A walking robot's flat feet move side by side on one camshaft, and something must keep them apart and upright. Each foot is 1.5 mm thick, and they follow each other every 4.5 mm along the shaft; one guide goes with every foot. From the shaft's axis, each foot's 15 mm bearing, 4 mm wide, circles with a 2.5 mm throw. Fixed 2 mm pins run through the stack at (±18.2, ±13), and a 3 mm pin at (14, 0), round which the feet are forked. The feet's forks stay within 6 mm of the axis in height near the ends of the stack, and their soles within 12.5 mm of it in length. The unit's outline is 41 x 31 mm, and the soles must stand out above and below it. Turning the robot rubs a foot sideways with roughly its weight, 13 N. Sixteen guides are needed a year.

One piece can be both wall and spacer: a plate 2 mm thick with ribs 2.5 mm high adds up to the 4.5 mm pitch. The 1.5 mm foot then has 0.5 mm on either side. Printed PA12 makes plate and ribs together, slides well enough at 13 N, and needs no tooling for sixteen a year.

The bearing sweeps a radius of 7.5 + 2.5 = 10 mm and is wider than the foot's gap, so the plate has a 21 mm hole that clears it by 0.5 mm.

The outline is 40.6 x 30.6 mm, 0.2 mm inside the unit's all round. The pin holes are 2.4 and 3.4 mm: 0.4 mm of play lets printed parts slide onto five pins at once.

Four ribs, 1.4 x 4 mm, stand at the ends of the plate, 8.5 mm above and below the axis. There they lie outside the path of both the forks and the soles.

The part in CadQuery (millimetres):

```python
"""Comb bar."""

import cadquery as cq

GAP = 0.2  # round printed and inlaid pieces
BLOCK_L = 41
BLOCK_H = 31
FOOT_PITCH = 4.5
GUIDE_AT = 14
GUIDE_PIN_D = 3
COMB_T, COMB_BORE, COMB_RIB, COMB_RIB_H, COMB_RIB_Y = 2, 21, 1.4, 4, 8.5
CROSS_PINS = [(x, y) for x in (18.2, -18.2) for y in (13, -13)]
CROSS_PIN_D = 2
COMB_PLAY = 0.4  # of the printed combs on their pins: ISO 273 medium
UP = (True, True, False)

gap = FOOT_PITCH - COMB_T

# it guides a foot on either side
comb = (
    cq.Workplane("XY")
    .workplane(offset=gap)
    .box(BLOCK_L - 2 * GAP, BLOCK_H - 2 * GAP, COMB_T, centered=UP)
    .edges("|Z")
    .fillet(0.8)
    .faces(">Z")
    .workplane(origin=(0, 0, 0))
    .hole(COMB_BORE)
    .pushPoints(CROSS_PINS)
    .hole(CROSS_PIN_D + COMB_PLAY)
    .pushPoints([(GUIDE_AT, 0)])
    .hole(GUIDE_PIN_D + COMB_PLAY)
)

# ribs keep the foot's room
ribs = (
    cq.Workplane("XY")
    .rarray(BLOCK_L - 2 * GAP - COMB_RIB, 2 * COMB_RIB_Y, 2, 2)
    .box(COMB_RIB, COMB_RIB_H, gap, centered=UP)
)

result = comb.union(ribs)
```
